A toy robot's right hand looks like a cannon with several barrels but shoots nothing; 60,000 are needed a year. It is held by the two halves of the forearm, which close on it: the wrist's end wall is 1.8 mm thick, with a slot of 12.2 × 3.2 mm centred on the forearm's axis and a room about 26 mm wide behind it. The hand must not turn, must stay on when a child pulls at it with 70 N, and must have no sharp edge at its muzzle.

Since the forearm closes round the hand, a T-shaped tab needs no screw or glue. Its neck is 12 × 3 mm and can't turn in the slot. Its head is 17 mm wide and catches 2.4 mm of wall on each side. A 70 N pull puts 2 MPa in the neck and about 5 MPa on the wall, little for ABS.

The body is 29 mm across and 28 mm long, with three 11.2 mm barrels that bring the whole to 43 mm in front of the wrist. Solid, it would sink and cool slowly. It is therefore cored from the wrist end, on into each barrel, down to about 1.6 mm in the thin parts of the body. A 3 mm web stays across the middle and carries the tab's pull into the walls.

It is injection moulded in black ABS and parted at the widest band, so the ribbed bands and the barrels' flutes draw along the axis. Only the neck of the tab needs slides. The muzzles' outer rims are rounded to 0.6 mm. A square edge round the 4.4 mm mouth in each would still miss the brief, so that edge has a radius of 0.3 mm. The rim between is 1.8 mm wide and has room for both, and the mouth still draws along the axis.

CAD program (FreeCAD, mm):

```python
"""Cannon."""

import math
import FreeCAD as App
import Part
from FreeCAD import Vector

WALL = 1.8
CORE_DRAFT = 0.6  # degrees, on ribs, flutes, web and tab
WRIST_W, WRIST_T, WRIST_FLANGE = 12, 3, 17  # the tab that holds a hand
CANNON_R, CANNON_L, BARREL_D, BARREL_R, BARREL_L = 14.6, 28, 11.2, 7.2, 16
BARRELS, FLUTES, FLUTE_D = (-90, 30, 150), (-75, -25, 25, 75), 1.8  # angles
Z = Vector(0, 0, 1)


def tan(degrees):
    return math.tan(math.radians(degrees))


def polar(r, degrees):
    return Vector(r * math.cos(math.radians(degrees)), r * math.sin(math.radians(degrees)), 0)


def both(half):
    """The corners of a symmetric outline from those of its +x half, listed upward."""
    return [*half, *((-c[0], *c[1:]) for c in reversed(half) if c[0])]


def outline(corners):
    """A face in the XZ plane from corners (x, z, radius); the radius is optional."""
    points = [Vector(c[0], 0, c[1]) for c in corners]
    turns = []
    for k, (corner, here) in enumerate(zip(corners, points)):
        if len(corner) < 3:
            turns.append((here,))
            continue
        come = (here - points[k - 1]).normalize()
        go = (points[(k + 1) % len(points)] - here).normalize()
        r, bend = corner[2], come.getAngle(go)
        reach, sag = r * math.tan(bend / 2), r / math.cos(bend / 2) - r
        turns.append((here - come * reach, here + (go - come).normalize() * sag, here + go * reach))
    edges = []
    for turn, following in zip(turns, turns[1:] + turns[:1]):
        if len(turn) > 1:
            edges.append(Part.Arc(*turn).toShape())
        edges.append(Part.LineSegment(turn[-1], following[0]).toShape())
    return Part.Face(Part.Wire(edges))


def slab(x0, x1, y0, y1, start, end, draft=CORE_DRAFT):
    """A rectangle extruded from one level to another; it narrows by the draft."""
    wires = []
    for z, i in ((start, 0), (end, abs(end - start) * tan(draft))):
        wires.append(Part.makePolygon([Vector(x0 + i, y0 + i, z), Vector(x1 - i, y0 + i, z), Vector(x1 - i, y1 - i, z),
                                       Vector(x0 + i, y1 - i, z), Vector(x0 + i, y0 + i, z)]))
    return Part.makeLoft(wires, True, True)


def rod(at, d, length, draft=CORE_DRAFT):
    """A round bore of diameter d at its start, going down; it narrows by the draft."""
    return Part.makeCone(d / 2, d / 2 - length * tan(draft), length, at, Vector(0, 0, -1))


def turned(profile):
    """A body of revolution from corners (radius, height)."""
    return outline(profile).revolve(Vector(0, 0, 0), Z, 360)


def wrist_tab():
    """The T-shaped tab that the arm's halves close on; the wrist's face is z = 0."""
    corners = both([(WRIST_W / 2, -0.3), (WRIST_W / 2, WALL + 0.3), (WRIST_FLANGE / 2, WALL + 0.4), (WRIST_FLANGE / 2, WALL + 3, 0.8)])
    tab = outline(corners).translated(Vector(0, -WRIST_T, 0)).extrude(Vector(0, 2 * WRIST_T, 0))
    return tab.common(slab(-WRIST_FLANGE, WRIST_FLANGE, -WRIST_T / 2, WRIST_T / 2, -0.3, WALL + 4))


r, barrels = CANNON_R, [polar(BARREL_R, a) for a in BARRELS]
cannon = turned([(0, -0.3), (r - 1.6, -0.3), (r - 1.4, -8), (r - 0.2, -8.5), (r, -12), (r - 0.2, -15.5), (r - 1.4, -16),
                 (r - 1.7, -CANNON_L + 3), (r - 3, -CANNON_L), (0, -CANNON_L)])
for start, end, out in ((-8.7, -1.2, r - 0.5), (-15.3, -21, r - 0.4), (-15.3, -CANNON_L + 3.5, r - 1)):  # ribbed bands
    rib = slab(r - 2.4, out, -1.1, 1.1, start, end)
    cannon = cannon.multiFuse([rib.rotated(Vector(0, 0, 0), Z, k * 20) for k in range(18)]).removeSplitter()

barrel = turned([(0, 3), (BARREL_D / 2, 3), (BARREL_D / 2 - 0.3, -BARREL_L + 3, 1), (BARREL_D / 2 - 1.4, -BARREL_L + 2.6),
                 (BARREL_D / 2 - 1.6, -BARREL_L, 0.6), (2.2, -BARREL_L, 0.3), (2.1, -BARREL_L + 1.2), (0, -BARREL_L + 1.2)])
cannon = cannon.multiFuse([barrel.translated(at + Vector(0, 0, -CANNON_L + 1)) for at in barrels]).removeSplitter()
flutes = [rod(at + polar(BARREL_D / 2 + 0.1, a + b) + Vector(0, 0, -CANNON_L - 2), FLUTE_D, BARREL_L, -CORE_DRAFT)
          for at, a in zip(barrels, BARRELS) for b in FLUTES]
cannon = cannon.cut(flutes).removeSplitter()

hollow = rod(Vector(0, 0, 0), 2 * (r - 3.2), CANNON_L - WALL, 1.2)
hollow = hollow.multiFuse([rod(at + Vector(0, 0, -CANNON_L + WALL), 6, BARREL_L - 2.6, 1.2) for at in barrels]).removeSplitter()
web = slab(-r, r, -WRIST_T / 2, WRIST_T / 2, -0.3, -CANNON_L - BARREL_L, -CORE_DRAFT)
cannon = cannon.cut(hollow.cut(web).removeSplitter()).removeSplitter()

result = cannon.fuse(wrist_tab()).removeSplitter()
Part.show(result)
```
